- Holds a vacuum cleaner's bin to its body; freed by a thumb on top of the handle.
- Datum: centre of a 3 mm steel pin in the handle; x to the rear, z up.
- Keeper on the body: level underside at z -93, from x 14 to 20.4. Behind its edge is a window 10.8 mm long and 11.2 mm wide.
- The latch must click in 1 mm before the bin is hard home.
- At rest it leans on the lid at x 12.6, z -82.7.
- Thumb opening: 40 to 70 mm ahead of the pin, along a grip rising 15.5 degrees forward; 16 mm wide.
- Spring: 7.6 mm across, about 2.4 N/mm, 51 mm ahead of the pin, pushing the lever up with 8 N at rest.
- The handle allows 3.3 degrees of turn.
- Carrying load: 132 N upward on the bin. Thumb force: at most 25 N.
- 100,000 a year.

I make thumb lever, arm and hook one piece, rocking on the pin. The hook lies 95 mm below it, so a 4 mm bite clears in 2.4 degrees, inside the 3.3 allowed. At full turn the thumb needs at most 19 N, at the pad's near end.

The hook's face is level and behind the pin, so the carrying load turns it further under the keeper. Below it, a ramp rides over the keeper and lets the latch click shut. A heel on the lid sets the rest position.

Swung back by the ramp, the hook also rises about 0.6 mm, and the spring lifts it 0.1 mm more through the play on the pin. With 1 mm between its face and the keeper, only 0.3 mm would be left when it clicks in, where 1 mm is asked. So the face lies 1.75 mm under the keeper, at z -94.75 (`HOOK_SLACK`), which leaves 1 mm. In return, the bin lifts almost 2 mm before the hook takes the carrying load.

The arm stands about 21 mm behind the pin. At most, 132 × 21 mm bends a section of about 54 mm³ to 51 MPa. That is too much for ABS, so it is PA6 with 30% glass. Arm and lever are I-sections, 10 mm wide, which avoids thick lumps. The tool parts on the middle plane, and the pin's bore has 0.25 mm of play.

The part in CadQuery (millimetres):

```python
"""Latch. Drawn in the product's (x, z), with z as the program's y; the pin's centre, the brief's datum, is at (-33, 286). The thumb pad lies sunk in the handle, ahead of the hand. The hook's face is level and behind the pin, so the body's weight draws it in."""

from math import radians, tan
import cadquery as cq

DRAFT = 0.7
PIN_FREE = 3.25
KEEPER_X, KEEPER_Z, HOOK_BITE, HOOK_SLACK = -12.6, 193, 4, 1.75  # the hook rises 0.7 as it swings back, and must click in 1 early
LEAN = 43
BIN = cq.Location((-107.5, 0, 219.5), (0, 1, 0), LEAN)
POCKET_Z = 47.5
GRIP = cq.Location((-33, 286, 0), (0, 0, 1), -15.5)  # the latch pin, and the slope of the grip
LATCH_W = 5
LATCH_SPRING = -51
THUMB_W = 7.5
THUMB_UNDER = 4


def outline(points):
    """A closed wire through (x, y) or (x, y, corner radius)."""
    face = cq.Face.makeFromWires(cq.Wire.makePolygon([cq.Vector(*p[:2]) for p in points], close=True))
    for x, y, *radius in points:
        if any(radius):
            corner = min(face.Vertices(), key=lambda v: (v.Center() - cq.Vector(x, y)).Length)
            face = face.fillet2D(radius[0], [corner])
    return face.outerWire()


def inset(points, t):
    """The same polygon, each side moved inward by t."""
    v = [cq.Vector(*p[:2]) for p in points]
    hand = 1 if sum(a.cross(b).z for a, b in zip(v, v[1:] + v[:1])) > 0 else -1
    moved = []
    for p, before, at, after in zip(points, v[-1:] + v, v, v[1:] + v[:1]):
        a, b = (at - before).normalized(), (after - at).normalized()
        q = at + cq.Vector(0, 0, hand).cross(a + b) * (t / (1 + a.dot(b)))
        moved.append((q.x, q.y, *[r - t * (1 if a.cross(b).z * hand > 0 else -1) for r in p[2:]]))
    return moved


def oblong(x0, x1, y0, y1, r):
    return [(x0, y0, r), (x1, y0, r), (x1, y1, r), (x0, y1, r)]


def prism(points, z0, z1, on=cq.Location()):
    """The outline drawn from z0 to z1, narrowing by the draft."""
    far = inset(points, abs(z1 - z0) * tan(radians(DRAFT)))
    wires = [
        outline(points).moved(cq.Location((0, 0, z0))),
        outline(far).moved(cq.Location((0, 0, z1))),
    ]
    return cq.Solid.makeLoft(wires, True).moved(on)


def slab(points, half, on=cq.Location()):
    """The outline drawn both ways from the parting line."""
    return prism(points, 0, half, on).fuse(prism(points, 0, -half, on))


x, z, tip = KEEPER_X + 0.3, KEEPER_Z - HOOK_SLACK, KEEPER_X - HOOK_BITE
back, front = [(-31, 288), (-9.6, 282, 16), (-9.6, 220)], [(-14, 220), (-15.7, 278, 11.6), (-31, 282.2)]
corners = [(BIN * cq.Location((r, 0, POCKET_Z + 0.05))).toTuple()[0] for r in (76, 73.5)]
heel = [(at[0], at[2]) for at in corners]  # rests on the lid, so that the ramp meets the keeper

arm = [
    *back,
    (x + 4, z + 8),
    (x + 4, z),
    (x + 3.4, z - 13),
    (x + 2.2, z - 13),
    (tip, z - 1.3),
    (tip, z - 0.3),
    (tip + 1, z),
    (x, z),
    (x, z + 12),
    *heel,
    (x - 1, z + 16),
    *front,
]
lever = [(0, -1.4), (0, 5.1), (-46.4, 5.1), (-46.4, -0.7)]
thumb = [
    (-42, THUMB_UNDER),
    (-42, 6.1),
    (-55, 6, 40),
    (-68, 3.6, 1),
    (-68, -1.87),
    (-65.6, -1.47),
    (-65.6, 1.9),
    (-55.5, THUMB_UNDER),
]

body = (
    cq.Workplane(obj=slab(arm, LATCH_W))
    .union(slab(lever, LATCH_W, GRIP))
    .union(slab(thumb, THUMB_W, GRIP))
    .union(slab(oblong(-3.8, 4.6, -3.6, 3.8, 3.5), LATCH_W, GRIP))
)

for s in (1, -1):  # arm, hook and lever are I-sections
    body = (
        body.cut(prism(inset([*back, *front], 1.6), s * LATCH_W, s * 1.4))
        .cut(prism([(x - 1, z - 2.4), (x + 2.2, z - 2.4), (x + 2, z - 7.6)], s * LATCH_W, s * 1.4))
        .cut(prism([(-44.6, 0.8), (-4, 0.8), (-4, 3.4), (-44.6, 3.4)], s * LATCH_W, s * 1.4, GRIP))
    )

spring_peg = (
    cq.Workplane("XZ", origin=(LATCH_SPRING, THUMB_UNDER + 1, 0))
    .circle(3.6 / 2)
    .extrude(2.8, taper=5)
)
pin = cq.Workplane(cq.Plane(GRIP)).circle(PIN_FREE / 2).extrude(8, both=True)

result = body.union(spring_peg.val().moved(GRIP)).cut(pin)
```
